- Carries, guides and presses down an ultrasonic probe between a crawler's front wheels.
- Datum: midway between the wheels, x forward from their axis, z from the floor.
- Above: a beam's underside, through x −8.3, z 74.6, rising forward by 12°. Two M4 screws come down there at y ±5.5 mm, and two 3 mm dowels stand at ±13 mm. The beam's lug begins 19 mm ahead of the screws.
- Below: a fork, its top at z 32.5 when raised, travelling down 18 mm. It has 6 mm guide pins at x −27, y ±11.5, and is pushed at x −21.5.
- Ahead: the probe's foot, borne by the fork. Raised, its body stands from x −4.5 forward and its plugs reach z 50.5; lowered by 12 mm or more, it tilts by up to 25° either way. A 3 mm pin, fixed in the bracket at x −18, y −9.2, reaches down to z 17.4 and holds the raised foot level.
- A stop hangs from an M3 screw across x −7.1, z 51.5.
- Water at 4.5 bar is available, and must also pass on to the probe. At least 20 N must reach the wall against a return spring of up to 19 N.
- Snag: 1,240 N at z 8.5, either way.
- Wheels leave 62 mm. 60 a year.

Water pressure is there already, so the bracket is its own cylinder: a 12 mm bore at 4.5 bar gives 51 N, enough for spring, seal drag and the wall. Cylinder and guide bores are cut from below in one clamping in 6061, so they stay parallel. Two M3 ports open at the cylinder's top, one in and one onward to the probe.

Each guide bore is 8 mm and takes 30 mm of composite bushes, so knocks go into the pins and leave the piston's rod alone.

The snag decides the top. In reverse, the seat's front edge is the fulcrum. A toe, 6 mm thick, moves that edge to 18.7 mm ahead of the screws and 70 mm above the snag: 87 N m, or 4.6 kN and about 265 MPa in two M4. Without it the edge is about 6 mm ahead and the screws would yield.

An eye on the front face takes the stop's screw.

The model, in OpenSCAD:

```openscad
// Probe bracket. Cylinder and guides in one. Couplant over the piston pushes the foot onto the wall, and passes on to its nozzle.

$fn = 96;
eps = 0.01;

LEAN = 12;  // the beam's underside rises forward by this angle
WHEEL_D = 71;
PITCH = [[3, 0.5], [4, 0.7], [14, 1]];  // fine from M8 on
CLEAR_3 = 3.4;
PIN_GRIP = 0.02;
DOWEL = [3, 10];
DOWEL_HOLE = 6;
DOWEL_PLAY = 0.03;
BEAM_BOTTOM = 40;
LUG_BACK = 19;
BODY_BACK = -4.5;
SWIVEL_Z = 17.5;
TILT = 25;
FORK_Z = 24.5;
FORK_TOP = 32.5;
STROKE = 18;  // the sole reaches 9.5 below the wheels, for the inside of a 400 pipe
CYLINDER_X = -21.5;
CYLINDER_D = 12;
CYLINDER_TOP = 68.5;
PISTON_H = 5;
GLAND_FLANGE = [15, 1.2];
CYLINDER_LEAD = 0.45;  // a cone, wider than the piston's O-ring, leads it into the cylinder
CYLINDER_LEAD_ANGLE = 30;
GUIDE = [5.99, 45];  // two hardened pins, 6 f6 for ISO 3547 bushes, take what knocks the foot; the rod only pushes
GUIDES = [[-27, -11.5], [-27, 11.5]];
GUIDE_BUSH = [8, 10];
LEVEL_PIN = [3, 24];  // the raised foot is sprung against this pin, which holds it level
LEVEL_PIN_AT = [-18, -9.2];
BRACKET_BACK = -33;
BRACKET_KNEE = -2.5;
BRACKET_HALF = 17;
BRACKET_Z = 33;
BRACKET_LIP_Z = 62;
PORT_X = -16.5;
LINK_Z = 51.5;
LINK_PLAY = 0.1;
EYE_R = 3.8;
EYE_HALF = 3;
EYE_BLEND = 3.2;
SLEEVE = [3.2, 5];
BRACKET_SCREWS = [[0, -5.5], [0, 5.5]];
BRACKET_DOWELS = [[0, -13], [0, 13]];
BRACKET_TOE = LUG_BACK - 0.3;  // the toe reaches to the lug: the screws yield at 2000 N on the foot, where the wheels stall at 1240
TOE_T = 6;

function pitch(size) = lookup(size, PITCH);
function tap_drill(size) = size - pitch(size);

// A point (x, z) of the front beam, in the side view seen from the probe.
function spot(x, z) = [
    x * cos(LEAN) - z * sin(LEAN),
    WHEEL_D / 2 + x * sin(LEAN) + z * cos(LEAN)
];

ELBOW_THREAD = 4;
HEEL_X = -(FORK_Z - SWIVEL_Z) * sin(TILT);  // nose down, the foot's heel stops under the fork
HEEL_Z = SWIVEL_Z + (FORK_Z - SWIVEL_Z) * cos(TILT);
FORK_FRONT = (BODY_BACK - (FORK_TOP - SWIVEL_Z) * sin(TILT)) / cos(TILT);  // nose up, its back stops on the fork's edge
LEVEL_PIN_Z = HEEL_Z + (LEVEL_PIN_AT[0] + 0.4 * LEVEL_PIN[0] - HEEL_X) * tan(TILT);
PISTON_Z = CYLINDER_TOP - PISTON_H;
GLAND_TOP = PISTON_Z - STROKE;
GLAND_SEAT = BRACKET_Z + GLAND_FLANGE[1];
GLAND_THREAD = GLAND_TOP - GLAND_SEAT - 1.5 * pitch(14);
BRACKET_THREAD = 9.5;
VENT_D = 2;
LEVEL_PIN_HOLE = LEVEL_PIN_Z + LEVEL_PIN[1] + 1 - BRACKET_Z;
LINK_X = BODY_BACK - LINK_PLAY - SLEEVE[1] / 2;

// The front beam, seen from the probe.
module under_axle() {
    translate([0, 0, WHEEL_D / 2]) rotate([0, -LEAN, 0]) children();
}

module link() {
    translate([LINK_X, 0, LINK_Z]) rotate([90, 0, 0]) children();
}

// Places on the plane z, for holes that go down from there.
module at(points, z) {
    for (p = points) translate([p[0], p[1], z]) children();
}

// Places on the plane z, for holes that go up from there.
module under(points, z) {
    at(points, z) rotate([180, 0, 0]) children();
}

// Rounds the inner corners of an outline.
module blend(r) {
    offset(r = -r) offset(delta = r) children();
}

module bore(d, depth, lead = 0) {
    translate([0, 0, -depth]) cylinder(d = d, h = depth + eps);
    if (lead > 0)
        translate([0, 0, -lead])
            cylinder(r1 = d / 2, r2 = d / 2 + lead + eps, h = lead + eps);
}

// A blind thread, with its tap drill 1.5 pitches deeper.
module tapped(size, depth) {
    bore(size, depth);
    bore(tap_drill(size), depth + 1.5 * pitch(size));
}

// In the links' frame; it blends into the bracket's face.
module eye_outline() {
    face = FORK_FRONT - LINK_X;
    foot = EYE_R + EYE_BLEND + 0.1;
    blend(EYE_BLEND) polygon([
        [face - 1, -foot], [face, -foot], [face, -EYE_R], [0, -EYE_R],
        [0, EYE_R], [face, EYE_R], [face, foot], [face - 1, foot]
    ]);
    circle(EYE_R);
}

module body() {
    difference() {
        rotate([90, 0, 0])
            linear_extrude(2 * BRACKET_HALF, center = true)
                blend(EYE_BLEND) polygon([
                    [BRACKET_BACK, BRACKET_Z],
                    [FORK_FRONT, BRACKET_Z],
                    [FORK_FRONT, BRACKET_LIP_Z],
                    [BRACKET_KNEE, BRACKET_LIP_Z],
                    spot(BRACKET_TOE, BEAM_BOTTOM - TOE_T),
                    spot(BRACKET_TOE, BEAM_BOTTOM + 5),
                    [BRACKET_BACK, 90]
                ]);
        under_axle() translate([-40, -20, BEAM_BOTTOM]) cube([80, 40, 30]);
    }
    link() linear_extrude(2 * EYE_HALF, center = true) eye_outline();
}

module bracket() {
    difference() {
        body();
        link() at([[0, 0]], EYE_HALF) bore(CLEAR_3, 2 * EYE_HALF + eps);
        under_axle() {
            at(BRACKET_SCREWS, BEAM_BOTTOM) tapped(4, BRACKET_THREAD);
            at(BRACKET_DOWELS, BEAM_BOTTOM) bore(DOWEL[0] + DOWEL_PLAY, DOWEL_HOLE);
        }
        under([[CYLINDER_X, 0]], BRACKET_Z) {
            bore(CYLINDER_D, CYLINDER_TOP - BRACKET_Z);
            bore(GLAND_FLANGE[0] + 0.2, GLAND_FLANGE[1]);
        }
        under([[CYLINDER_X, 0]], GLAND_SEAT) tapped(14, GLAND_THREAD);
        translate([CYLINDER_X, 0, GLAND_TOP - eps])
            cylinder(
                r1 = CYLINDER_D / 2 + CYLINDER_LEAD + eps * tan(CYLINDER_LEAD_ANGLE),
                r2 = CYLINDER_D / 2,
                h = CYLINDER_LEAD / tan(CYLINDER_LEAD_ANGLE) + eps
            );
        under(GUIDES, BRACKET_Z) bore(GUIDE_BUSH[0], GUIDE[1], 0.15);
        under([LEVEL_PIN_AT], BRACKET_Z) bore(LEVEL_PIN[0] - PIN_GRIP, LEVEL_PIN_HOLE);
        for (turn = [90, -90])
            translate([0, 0, CYLINDER_TOP]) rotate([turn, 0, 0]) {
                at([[PORT_X, 0]], BRACKET_HALF) {
                    tapped(3, ELBOW_THREAD);
                    bore(tap_drill(3), BRACKET_HALF + eps);
                }
                at([[GUIDES[1][0], 0]], BRACKET_HALF) bore(VENT_D, BRACKET_HALF - GUIDES[1][1]);
            }
    }
}

bracket();
```
